This frame tilts a wafer cassette 88° at 1e-5 mbar, 15 to 60 °C. X is across, Y toward the robot; the tilt axis is at Y 0, Z 26.

- Tilt bearings: 22 outside, flanges 25 x 1.5. Inner faces X ±143, flange seats 5.5 further out; 0.2 end play in all; 350 N each.
- Four cam rollers at Y 72.5 and 144.5, Z 26, mid-planes X ±172.25. Any one may carry 450 N. Their 10 mm steel studs are pressed in, 0.045 oversize, with collars seated at X ±163.5.
- Yoke, inside: sides X ±131.5 at Y 32, ±153.5 at Y 119, ±155 beyond. Only its floor, up to Z 14, and its right side, above Z 110, go on widening there, to 163. It slopes up to Z 123.5 at Y 126 on the left, and to Z 120.5 at Y 141 on the right.
- Deck, in front: 9 thick, top Z 133, tongue 99.7 wide, back to Y 75. M5 screws from above at X ±36, Y 86 and 111.
- Stop hooks: X ±48, Y 25 to 63, under Z 121; 341 N each. M5 screws through the bridge at Y 32 and 56.
- Posts, on top: M4 screws at X ±126.5, Y 22, 66.5 and 111; 4 mm dowels, pressed into the cradle, at X ±95, Y 66.5.
- Sensing flag: M4 pivots at X ±133, Y -11, Z 115. Its stop pad sits on the lip's left end, X -136, with M3 screws at Y 5.5, Z 109.25 and 122.75.

150 a year.

The yoke fills the middle, so the cradle is a bridge over it with a cheek on each side. It is milled from solid 6061-T6: light, and without the pores of a casting, which would hold gas.

In front, each cheek has only X 156 to 163.5, between the yoke with 1 of running gap and the stud's collar. That 7.5 must hold a stud loaded 8.75 outside it. The hole's edge sees 450 / (10 × 7.5) + 6 × 450 × 12.5 / (10 × 7.5²) = 66 MPa from the load. The press adds some 130 MPa. The 196 together stay under the 2/√3 × 276 × ln(20 / 10) = 221 MPa at which a lug 20 across would yield right through. The press alone yields a thin skin round the hole, which this ductile alloy bears. Following the yoke's taper, the cheek is 19 thick at the rear stud.

The tilt bearings slide into 22.01 bores in eyes of 18 radius. Their flange recesses end at X ±148.4, which gives 0.1 play a side.

The bridge is 12 thick. A mortise 100 wide and 9 deep takes the deck's tongue, and a 9 thick pad underneath restores the 12. A rear lip down to Z 100 stiffens the bridge's edge.

The part in CadQuery (millimetres):

```python
"""Cradle. A bridge whose two cheeks follow the yoke's taper and carry the cam rollers."""

import math

import cadquery as cq

JACK_D = 6.35
CLAMP_D = 9.525
PITCH = {3: 0.5, 4: 0.7, 5: 0.8, 6: 1.0, JACK_D: 0.907, CLAMP_D: 1.588}
CLEAR = {3: 3.4, 4: 4.5, 5: 5.5, 6: 6.6, CLAMP_D: 10.3}
BEARING = {608: (8, 12.5, 22, 7), 698: (8, 11.5, 19, 6), 689: (9, 11.5, 17, 5), 63000: (10, 14.8, 26, 12)}  # bore, inner ring, outside, width
FLANGE = {608: (25, 1.5), 689: (19, 1.1)}  # outside, thickness; its flange locates an F608, so both eyes are reamed in line
_, _, MAIN_D, MAIN_W = BEARING[608]
MAIN_SEAT = MAIN_W - FLANGE[608][1]
FLANGE_SINK_D = 26
TIGHT = 0.02  # comes off a dowel's hole
END_PLAY = 0.2  # between each pair of flanged bearings, so that no screw clamps through the balls; 60 C takes 0.15 of the tilt's
MAIN_SEAT_D = MAIN_D + 0.01  # G7: the F608s slide in by hand, and their flanges keep them
CORNER_R = {6: 3.5, 8: 4.5, 12: 6.5, 16: 8.5, 20: 10.5}  # inside corners, by the diameter of their cutter
DOWEL_D = 4
YOKE_FRONT = 157
YOKE_REAR = -19.5
YOKE_TIP_X = 163
YOKE_HIP = (121.5, -8)
TILT_Z = 26
CRADLE_X, CRADLE_TOP, CRADLE_UNDER, CRADLE_FRONT, CRADLE_REAR = 163.5, 133, 121, 121, 13
CHEEK_GAP, CHEEK_TIP_X, CHEEK_REAR, CHEEK_BOTTOM = 2.5, 156, 16, 7
CHEEK_KINK_Y, CHEEK_STEP_Y, CHEEK_BROW_Z, CHEEK_NOSE_ANGLE, CHEEK_BLEND_R = 39, (55, 65.5), 119, 20, 12
EYE_R, EYE_X, EYE_COVE_R, TILT_BEARING_X = 18, (134, 152), 10, 143
SIGHT_D, SIGHT_Y, SIGHT_Z = 18, (40, 94), 69
LIP_X, LIP_Y, LIP_BOTTOM = 136, (0.5, CRADLE_REAR), 100
STOP_X = 48
HOOK_SCREW_Y = (32, 56)
ROLLER_Y = (72.5, 144.5)
ROLLER_LUG_R = 10
STUD_SHANK_D = 10
DECK_T = 9
DECK_REAR = 123.5
TENON_W, TENON_REAR, TENON_R, TENON_PAD = 100, 75, CORNER_R[12], 9
MORTISE_RIM = 10
MORTISE_MOUTH_R = 2.5
TENON_SCREWS = [(x, y) for x in (-36, 36) for y in (86, 111)]
TENON_SINK_D = 10
TENON_SINK = 5.5
POST_DOWEL = (95, 66.5)
FOOT_SCREWS = [(126.5, y) for y in (22, 66.5, 111)]
FLAG_Y, FLAG_Z, FLAG_EAR_X, FLAG_EAR_R = -11, 115, (124, 133), 7
PAD_SIZE = (10, 27, 10)
PAD_Z = 116
PAD_SCREW_STEP = 13.5
YOKE_TAPER = (YOKE_TIP_X - YOKE_HIP[0]) / (YOKE_FRONT - YOKE_HIP[1])
HOOK_SCREWS = [(s * STOP_X, y) for s in (-1, 1) for y in HOOK_SCREW_Y]
PAD_Y = LIP_Y[0] + PAD_SIZE[0] / 2
PAD_SCREW_Z = (PAD_Z - PAD_SCREW_STEP / 2, PAD_Z + PAD_SCREW_STEP / 2)
SIDES = (-1, 1)  # left, right


def outline(*corners):
    """A closed outline; a third number rounds its corner."""
    points = [c[:2] for c in corners]
    sketch = cq.Sketch().polygon(points + points[:1])
    for u, v, radius in (c for c in corners if len(c) == 3):
        sketch = sketch.vertices(cq.NearestToPointSelector((u, v, 0))).fillet(radius).reset()
    return sketch


def symmetric(*corners):
    """The corners of one half, then those of the other."""
    return [*corners, *[(-c[0], *c[1:]) for c in reversed(corners)]]


def slab(z, height, *corners):
    """A symmetric plate, given by the corners of one half."""
    return cq.Workplane("XY", origin=(0, 0, z)).placeSketch(outline(*symmetric(*corners))).extrude(height)


def yoke_y(x):
    """Where the yoke's half width is x."""
    return YOKE_HIP[1] + (x - YOKE_HIP[0]) / YOKE_TAPER


def on_lug(angle):
    """A point on the rim of the front roller's lug."""
    a = math.radians(angle)
    return ROLLER_Y[1] + ROLLER_LUG_R * math.cos(a), TILT_Z + ROLLER_LUG_R * math.sin(a)


belly = TILT_Z - ROLLER_LUG_R
cradle = (
    cq.Workplane("YZ", origin=(-CRADLE_X, 0, 0))
    .moveTo(LIP_Y[0], CRADLE_TOP)
    .lineTo(CRADLE_FRONT, CRADLE_TOP)
    .lineTo(CRADLE_FRONT, CHEEK_BROW_Z)
    .lineTo(*on_lug(CHEEK_NOSE_ANGLE))
    .threePointArc(on_lug((CHEEK_NOSE_ANGLE - 90) / 2), (ROLLER_Y[1], belly))
    .lineTo(CHEEK_STEP_Y[1], belly)
    .lineTo(CHEEK_STEP_Y[0], CHEEK_BOTTOM)
    .lineTo(CHEEK_KINK_Y, CHEEK_BOTTOM)
    .lineTo(0, TILT_Z - EYE_R)
    .threePointArc((-EYE_R, TILT_Z), (0, TILT_Z + EYE_R))
    .lineTo(CHEEK_REAR, TILT_Z + EYE_R)
    .lineTo(CHEEK_REAR, LIP_BOTTOM)
    .lineTo(LIP_Y[0], LIP_BOTTOM)
    .close()
    .extrude(2 * CRADLE_X)
)
for y, z, radius in (
    (CRADLE_FRONT, CHEEK_BROW_Z, CORNER_R[16]),
    (CHEEK_STEP_Y[1], belly, CORNER_R[16]),
    (CHEEK_REAR, TILT_Z + EYE_R, EYE_COVE_R),
    (CHEEK_REAR, LIP_BOTTOM, CORNER_R[8]),
):
    cradle = cradle.edges(cq.NearestToPointSelector((0, y, z))).fillet(radius)

tip = [(CHEEK_TIP_X, yoke_y(CHEEK_TIP_X - CHEEK_GAP), CHEEK_BLEND_R), (CHEEK_TIP_X, YOKE_FRONT)]
eye_end = (EYE_X[0], yoke_y(EYE_X[0] - CHEEK_GAP))
cradle = (
    cradle
    .intersect(slab(0, CRADLE_TOP, (EYE_X[1], YOKE_REAR), (CRADLE_X, CHEEK_KINK_Y), (CRADLE_X, YOKE_FRONT)))
    .cut(slab(0, LIP_BOTTOM, (EYE_X[0], YOKE_REAR), eye_end, *tip))
    .cut(slab(0, CRADLE_UNDER, (EYE_X[0], LIP_Y[1], CORNER_R[20]), eye_end, *tip))
)

# the rear lip's ends, and the flag's ears
for s in SIDES:
    lip_end = (
        cq.Workplane("YZ", origin=(s * LIP_X, LIP_Y[0], SIGHT_Z))
        .rect(LIP_Y[1] - LIP_Y[0], CRADLE_TOP - SIGHT_Z, centered=False)
        .extrude(s * (CRADLE_X - LIP_X))
    )
    ear = (
        cq.Workplane("YZ", origin=(s * FLAG_EAR_X[0], 0, 0))
        .moveTo(LIP_Y[0], FLAG_Z - FLAG_EAR_R)
        .lineTo(FLAG_Y, FLAG_Z - FLAG_EAR_R)
        .threePointArc((FLAG_Y - FLAG_EAR_R, FLAG_Z), (FLAG_Y, FLAG_Z + FLAG_EAR_R))
        .lineTo(LIP_Y[0], FLAG_Z + FLAG_EAR_R)
        .close()
        .moveTo(FLAG_Y, FLAG_Z)
        .circle(4 / 2)
        .extrude(s * (FLAG_EAR_X[1] - FLAG_EAR_X[0]))
    )
    cradle = cradle.cut(lip_end).union(ear)

for d, depth in ((3, 8), (3 - PITCH[3], 8 + 3 * PITCH[3])):
    cradle = cradle.cut(
        cq.Workplane("YZ", origin=(-LIP_X, 0, 0))
        .pushPoints([(PAD_Y, z) for z in PAD_SCREW_Z])
        .circle(d / 2)
        .extrude(depth)
    )

# pad and mortise for the deck's tenon
half = TENON_W / 2
pad = slab(
    CRADLE_UNDER, -TENON_PAD,
    (half + MORTISE_RIM, CRADLE_FRONT), (half + MORTISE_RIM, TENON_REAR - MORTISE_RIM, MORTISE_RIM),
)
mortise = slab(
    CRADLE_TOP, -DECK_T,
    (half + MORTISE_RIM, DECK_REAR), (half + MORTISE_RIM, CRADLE_FRONT),
    (half, CRADLE_FRONT, MORTISE_MOUTH_R), (half, TENON_REAR, TENON_R),
)
cradle = cradle.union(pad).cut(mortise)

# holes in the bridge and the cheeks
top = cq.Workplane("XY", origin=(0, 0, CRADLE_TOP))
cradle = (
    cradle.copyWorkplane(top)
    .pushPoints(TENON_SCREWS)
    .hole(5)
    .copyWorkplane(top)
    .pushPoints([(s * x, y) for s in SIDES for x, y in FOOT_SCREWS])
    .hole(4, CRADLE_TOP - CRADLE_UNDER)
    .copyWorkplane(top)
    .pushPoints(HOOK_SCREWS)
    .cboreHole(CLEAR[5], TENON_SINK_D, TENON_SINK)
    .copyWorkplane(top)
    .pushPoints([(s * POST_DOWEL[0], POST_DOWEL[1]) for s in SIDES])
    .hole(DOWEL_D - TIGHT)
)
side = cq.Workplane("YZ", origin=(CRADLE_X, 0, 0))
cradle = (
    cradle.copyWorkplane(side)
    .pushPoints([(y, SIGHT_Z) for y in SIGHT_Y])
    .hole(SIGHT_D)
    .copyWorkplane(side)
    .pushPoints([(0, TILT_Z)])
    .hole(MAIN_SEAT_D)
    .copyWorkplane(side)
    .pushPoints([(y, TILT_Z) for y in ROLLER_Y])
    .hole(STUD_SHANK_D)
)
for s in SIDES:
    cradle = cradle.cut(
        cq.Workplane("YZ", origin=(s * CRADLE_X, 0, TILT_Z))
        .circle(FLANGE_SINK_D / 2)
        .extrude(-s * (CRADLE_X - TILT_BEARING_X - MAIN_SEAT + END_PLAY / 2))
    )

result = cradle
```
